Users free a syringe by lifting a sprung clamp with two fingers and swinging it aside. Design what they take hold of. The pull is up to 19 N, straight up, often with wet gloves, and the turn needs next to nothing.

It sits on top of the clamp's arm, which is 12.5 mm wide there. A post comes up through the arm and ends in an M5 stud that stands 7 mm above the arm's top face, which is the datum. The same piece must press the arm down on the post's shoulder. Ethanol wipes. There are two clamps on each pump and 300 pumps a year.

Wet gloves slip on a straight cylinder, so the grip has to work by shape. The side is a hollow curve, narrowing from 12.5 mm to a 7.8 mm waist and widening again under a 2.5 mm rim. The fingers pull on the rim and don't have to squeeze.

At 12.5 mm across, the foot matches the arm's width, and its flat face clamps the arm. The height of 15 mm leaves 9.5 mm of hollow between foot and rim for the fingertips.

The M5 thread is 8.5 mm deep, so the 7 mm stud never bottoms before the foot is tight. The drill goes on to 11 mm to give the tap room, and 4 mm stays solid above it. At the waist 1.4 mm of wall is left round the thread, ample for 19 N.

It is turned from 6061 bar, with 0.3 mm chamfers on both outer edges, and anodised.

CAD program (CadQuery, mm):

```python
"""Knob."""

import cadquery as cq

EDGE = 0.3
KNOB_D, KNOB_H, KNOB_WAIST, KNOB_FOOT, KNOB_RIM = 12.5, 15, 7.8, 3, 2.5
STUD_D = 5
STUD_TAP_DEEP, STUD_DRILL, STUD_DRILL_DEEP = 8.5, 4.2, 11

r, top = KNOB_D / 2, KNOB_H - KNOB_RIM
knob = (
    cq.Workplane("XZ")
    .moveTo(r, top)
    .lineTo(r, KNOB_H)
    .lineTo(0, KNOB_H)
    .lineTo(0, 0)
    .lineTo(r, 0)
    .lineTo(r, KNOB_FOOT)
    .threePointArc((KNOB_WAIST / 2, (KNOB_FOOT + top) / 2), (r, top))
    .close()
    .revolve(360, (0, 0, 0), (0, 1, 0))
    .faces("<Z or >Z")
    .edges()
    .chamfer(EDGE)
)
knob = knob.cut(cq.Workplane("XY").circle(STUD_D / 2).extrude(STUD_TAP_DEEP))
knob = knob.cut(cq.Workplane("XY").circle(STUD_DRILL / 2).extrude(STUD_DRILL_DEEP))

result = knob
```
